This is the moving part of a one-way air valve, and a cylinder needs two, so 8,000 a year. It lies on a flat metal plate, the datum, with twelve 1.8 mm holes on a 27.2 mm circle and a 22.8 mm bore. A 32 mm pocket surrounds it, and a flat seal body closes the space 1.8 mm above the plate. Supply air from 0.1 MPa must come up through the holes and leave toward the centre. Air at up to 1.0 MPa must not go back. A 22 mm piston boss passes through the middle without touching. The air is filtered and may carry oil, at 5 to 60 °C.

A thin flap with a thick rim needs no spring, guide or fastener, so the valve is one nitrile moulding, which stands oil. The rim, from 30 to 32 mm diameter, is 2.1 mm high. The seal body squeezes it to 1.8 mm, which holds the ring and seals its outside.

The flap is 0.8 mm thick and leaves 1 mm to lift. Its 23.4 mm bore clears the boss by 0.7 mm all round and still overlaps the plate by 1 mm inside the holes. The free edge is moulded 0.1 mm low, so it rests on the plate with a light preload and shuts before the flow reverses hard. At 1.0 MPa each hole loads the rubber with only 2.5 N. The outside tapers by 0.1 mm a side, which helps it out of a plain two-part mould.

The part in OpenSCAD (millimetres):

```openscad
// Check ring.

$fn = 96;

POCKET_D = 32;
FLAP_D = 23.4;
FLAP_T = 0.8;
FLAP_PRELOAD = 0.1;
BEAD_D = 30;
BEAD_H = 2.1;  // the cushion seal squeezes the bead to 1.8

// Half a section through (diameter, z), to be revolved about the z axis.
module section(points) {
    polygon([for (p = points) [p[0] / 2, p[1]]]);
}

CHECK_RING = [
    [FLAP_D, -FLAP_PRELOAD],
    [BEAD_D, 0],
    [POCKET_D, 0],
    [POCKET_D - 0.2, BEAD_H],
    [BEAD_D + 0.2, BEAD_H],
    [BEAD_D, FLAP_T],
    [FLAP_D, FLAP_T - FLAP_PRELOAD]
];

module ring() {
    rotate_extrude() section(CHECK_RING);
}

ring();
```
